The wheels of a light aircraft sit on a carrier behind each of its four legs. Two of these parts, one above the other, hold a carrier to its leg and keep it from tipping. A separate bolt keeps it from swivelling.
- Leg: upright round tube, 33.7 mm outside.
- Carrier: square tube, 60 mm, 140 mm tall, flat against the back of the leg. It can be drilled to suit.
- The two fasteners sit 15 and 125 mm above the carrier's lower end. M6 lock nuts, 7 mm high, tighten on its rear face, 77 mm behind the leg's axis.
- Hardest landing: the wheels push up with 5.9 kN, 60 mm behind the leg's axis, and the leg stands on the carrier's foot.
- It works close to the ground, in wet grass and grit.
- 80 a year.

The wheels push up behind the leg, so the carrier's top tips against the leg and its lower end pulls away. The lower fastener holds it: 5.9 kN x 60 mm over a lever of 125 mm is 2.8 kN, or 1.4 kN in each of its two shanks. On an M6 thread that is 70 MPa, which 304 stainless carries easily.

Stainless also needs no coating. Plating would rub off against the leg, just where water and grit collect.

It is 6 mm rod, threaded at both ends while still straight, then bent round. The bend's centre line has a radius of 19.85 mm, half the leg's diameter plus half the rod's, so the rod touches the leg all round the half circle. The shanks run straight back and end 86.9 mm behind the leg's axis. That is 10 mm past the carrier's rear face: room for the nut, with 3 mm of thread showing.

The part in FreeCAD (millimetres):

```python
"""U bolt."""

import FreeCAD as App
import Part
from FreeCAD import Vector

PIPE = (33.7, 3.2)
CARRIER = (60, 3)
U_BOLT_D = 6
U_BOLT_R, U_BOLT_L = (PIPE[0] + U_BOLT_D) / 2, PIPE[0] / 2 + CARRIER[0] + 10
AFT = Vector(1, 0, 0)

legs = [
    Part.makeCylinder(U_BOLT_D / 2, U_BOLT_L, Vector(0, y, 0), AFT)
    for y in (U_BOLT_R, -U_BOLT_R)
]
section = Part.Face(Part.Wire(Part.makeCircle(U_BOLT_D / 2, Vector(0, U_BOLT_R, 0), AFT)))
bend = section.revolve(Vector(0, 0, 0), Vector(0, 0, 1), 180)

result = bend.multiFuse(legs).removeSplitter()
Part.show(result)
```
